Under the lifting frame of a patient hoist hang four wire eyes, and below each one a carabiner that carries a quarter of the harness. I need the link between eye and carabiner. Both are bent from 8 mm round wire. The eye has 28 mm of straight wire to sit on, the carabiner 40. Keep the wire centres within 100 mm of each other, because every millimetre comes off the headroom.

The hoist can pull 3,000 N at its peak, and with the patient hanging crooked two links may carry all of it. The link must turn and fold freely, make no noise near the patient's head, and never come undone. Indoors. 240 a year.

A steel link would rattle, so this is webbing, cut to length and sewn. It is 25 mm wide to lie flat on the eye's 28 mm straight, and 1.5 mm thick.

Two links sharing 3,000 N carry 1,500 N each. Even if a single layer took it all, that is 1,500 / (25 × 1.5) = 40 MPa, low for woven webbing.

The strip turns round each wire at its own 4 mm radius and comes back on itself, so it has a sewn eye at both ends. The wires sit 85 mm apart. In that length both returning tails still overlap by about 35 mm, and bar tacks go through all three layers there. So one stitched zone closes both eyes. A shorter link would cost stitching length; a longer one would cost headroom.

The part in OpenSCAD (millimetres):

```openscad
// Hanger loop.

$fn = 96;

WEB_T = 1.5;
LINK_WIRE = 8;
LOOP_LENGTH = 85;
SEWN_EYE = [[200, LINK_WIRE / 2], 21, [-20, 4]];
LOOP_FOLD = [38, SEWN_EYE[2], SEWN_EYE[1], SEWN_EYE[0], LOOP_LENGTH, SEWN_EYE[0], 16.5, SEWN_EYE[2], 40];  // both tails overlap, and are bar tacked through

thickness = WEB_T;
path = LOOP_FOLD;
width = 25;

function polar(radius, angle) = radius * [cos(angle), sin(angle)];

// Splits each [angle, inner radius] bend into short bends, one per facet.
function facets(path) = [
    for (step = path)
        if (is_list(step))
            let (n = ceil(abs(step[0]) * $fn / 360))
            for (i = [1:n]) [step[0] / n, step[1]]
        else
            step
];

// How far the underside of a strip moves over one straight or bend.
function advance(thickness, step, heading) =
    is_list(step)
        ? let (under = step[0] > 0 ? step[1] + thickness : -step[1])
          polar(under, heading + 90) - polar(under, heading + step[0] + 90)
        : polar(step, heading);

// Where the underside of a strip stands, and its heading, before each straight or [angle, inner radius] bend and at its end.
function stations(thickness, path, k = 0, at = [0, 0], heading = 0) =
    k == len(path)
        ? [[at, heading]]
        : concat(
            [[at, heading]],
            stations(
                thickness, path, k + 1,
                at + advance(thickness, path[k], heading),
                heading + (is_list(path[k]) ? path[k][0] : 0)
            )
        );

// A strip that starts along x at the origin; positive bends turn it up.
module fold(thickness, path, width) {
    marks = stations(thickness, facets(path));
    under = [for (mark = marks) mark[0]];
    upper = [
        for (i = [len(marks) - 1:-1:0])
            marks[i][0] + polar(thickness, marks[i][1] + 90)
    ];
    rotate([90, 0, 0])
        linear_extrude(height = width, center = true)
            polygon(concat(under, upper));
}

fold(thickness, path, width);
```
